A cabinet door must swing through 270° and lie flat against the cabinet's end wall. Design the hinge half on that wall. Heights are from the door's lower edge.

- The axis is upright, 6 mm outside the wall's face and 6 mm ahead of the door's face. An 8 mm pin runs along it. A ribbed plug at each end, made for an 8.3 mm bore and pressed in 12 mm deep, keeps the pin from dropping out.
- The door is 1,018 mm high and weighs about 3 kg. Its two hinge leaves, 104 mm long with 16 mm knuckles, are centred at 216 and 806 mm. Washers 2.8 mm thick go above and below each.
- The wall is 1.5 mm aluminium and begins 11 mm behind the axis. It has 4.2 mm rivet holes 20 and 50 mm behind the axis, in eight rows from 10 mm upward, 143 mm apart.
- Three of these rows also carry the front corners of shelves, about 205 N each.
- Outdoor use is not expected; daily wiping is.
- 50 a year.

The section is the same from top to bottom: a knuckle with one leg. So I saw it from an aluminium hinge extrusion, and the bore for the pin is straight over the full height. The knuckle is 16 mm across with an 8.3 mm bore.

The leg is 3 mm thick and its back lies 6 mm from the axis, flat on the wall. It is 60 mm wide, which leaves 10 mm beyond the second column of rivets. Sixteen holes match the wall's. One strip over the full height also stiffens the thin wall's free edge and spreads the shelves' load into it.

Two notches make room for the door's leaves. Each is 110 mm long, 3 mm more than the leaf at either end, for the washers. They reach 11 mm behind the axis, so a leaf's knuckle turns with 3 mm to spare. The notches are routed with 3 mm corner radii.

The part in OpenSCAD (millimetres):

```openscad
// Rear hinge strip.

$fn = 96;

RIVET_HOLE = 4.2;
DOOR_X = -212;
STRIP_T = 3;
STRIP_RIVET_XS = [-198, -168];
STRIP_RIVET_ZS = [for (row = [0:7]) 424 + 143 * row];
DOOR_BOTTOM = 414;
DOOR_H = 1018;
KNUCKLE_D = 16;
KNUCKLE_BORE = 8.3;
KNUCKLE_OFFSET = 6;
KNUCKLE_GAP = 3;
KNUCKLE_X = DOOR_X - KNUCKLE_OFFSET;
LEAF_ZS = [630, 1220];
LEAF_L = 104;
LEAF_W = 60;

module rounded_rectangle(size, r) {
    offset(r = r)
        square([size.x - 2 * r, size.y - 2 * r], center = true);
}

// The extrusion of the door hinges: a knuckle with one leg.
module hinge_section(width) {
    difference() {
        union() {
            circle(d = KNUCKLE_D);
            translate([0, KNUCKLE_OFFSET - STRIP_T])
                square([width, STRIP_T]);
        }
        circle(d = KNUCKLE_BORE);
    }
}

module front_hinge_strip() {
    difference() {
        linear_extrude(DOOR_H)
            hinge_section(LEAF_W);

        for (z = LEAF_ZS)
            translate([KNUCKLE_GAP - KNUCKLE_D / 2, 0, z - DOOR_BOTTOM])
                rotate([90, 0, 0])
                    linear_extrude(2 * KNUCKLE_D, center = true)
                        rounded_rectangle([2 * KNUCKLE_D, LEAF_L + 2 * KNUCKLE_GAP], 3);

        for (z = STRIP_RIVET_ZS, x = STRIP_RIVET_XS)
            translate([x - KNUCKLE_X, 0, z - DOOR_BOTTOM])
                rotate([90, 0, 0])
                    cylinder(d = RIVET_HOLE, h = 2 * KNUCKLE_D, center = true);
    }
}

module rear_hinge_strip() {
    mirror([0, 1, 0])
        front_hinge_strip();
}

rear_hinge_strip();
```
